At the front of a drone's body a housing carries the camera and keeps rain off its mount. It sits on a vertical 2 mm wall between plates 64 mm apart; from the middle of that wall, the wall has a 20 mm cable hole and takes thread-forming 2.9 mm screws from behind at ±24 mm across and ±17 mm up. A flat plate closes the housing from below, 29 mm under the middle, tapering from 120 mm wide at the wall to 70 mm at 116 mm out, with the same screws at 20 mm out, ±49 mm, and 107 mm out, ±30 mm. On that plate, centred 60 mm out, stands a sprung carrier of 76 x 56 mm whose top is 22 mm above the plate and which sways a few millimetres; a 0.62 kg camera hangs from it. Sixty housings are built a year.

A tapered hollow shell with screw bosses inside would need a costly mould, and 60 a year don't repay it. I have it sintered from PA12 powder, which needs no tool or draft, and painted.

The shell is open at the bottom. Its back and front are 3 mm thick, and the sloping walls between them grow from 2.2 mm at the back to 3.9 mm at the tip. It falls from 58 mm high at the wall to 34 mm at the tip, with its upper edges chamfered, and still clears the carrier at its front edge. Eight bosses, 11 mm deep with 2.3 mm pilot holes, take the screws: four into the back and four up from the plate. The camera's weight goes through the plate into the lower four and on to the wall.

A short spigot of 19.4 mm enters the wall's 20 mm hole. It locates the nose, and its 14 mm bore lines the cable way and holds the sealant round the leads.

The model, in CadQuery:

```python
"""Nose."""

import cadquery as cq

PANEL_T = 2
END_SCREWS, END_HOLE = [(y, z) for y in (-24, 24) for z in (-17, 17)], 20
NOSE_L, NOSE_ROOT, NOSE_TIP, NOSE_FLOOR, NOSE_WALL = 116, (120, 58), (70, 34), -29, 3
NOSE_SCREWS = [(x, s * y) for x, y in ((20, 49), (107, 30)) for s in (1, -1)]
MAST_BORE = 14
PILOT_D = 2.3  # for thread-forming screws 2.9


def nose_row(size, inset):
    wide, high = size
    side, chamfer = wide / 2 - inset, 14 - inset / 2
    bottom = NOSE_FLOOR - inset
    top = bottom + high
    return [
        (-side, bottom),
        (side, bottom),
        (side, top - chamfer),
        (side - chamfer, top),
        (chamfer - side, top),
        (-side, top - chamfer),
    ]


def nose_body(inset):
    return (
        cq.Workplane("YZ", origin=(inset, 0, 0))
        .polyline(nose_row(NOSE_ROOT, inset))
        .close()
        .workplane(offset=NOSE_L - 2 * inset)
        .polyline(nose_row(NOSE_TIP, inset))
        .close()
        .loft(ruled=True)
    )


end = cq.Workplane("YZ")
floor = cq.Workplane("XY", origin=(0, 0, NOSE_FLOOR))

nose = (
    nose_body(0)
    .cut(nose_body(NOSE_WALL))
    .union(end.pushPoints(END_SCREWS).circle(4).extrude(11))
    .cut(end.pushPoints(END_SCREWS).circle(PILOT_D / 2).extrude(9))
    # a spigot locates it and lines the cable hole, where the leads lie in sealant
    .union(end.circle(END_HOLE / 2 - 0.3).extrude(-(PANEL_T + 1.5)))
    .cut(end.circle(MAST_BORE / 2).extrude(4.5, both=True))
    .union(floor.pushPoints(NOSE_SCREWS).circle(5).extrude(11))
    .cut(floor.pushPoints(NOSE_SCREWS).circle(PILOT_D / 2).extrude(9))
)

result = nose
```
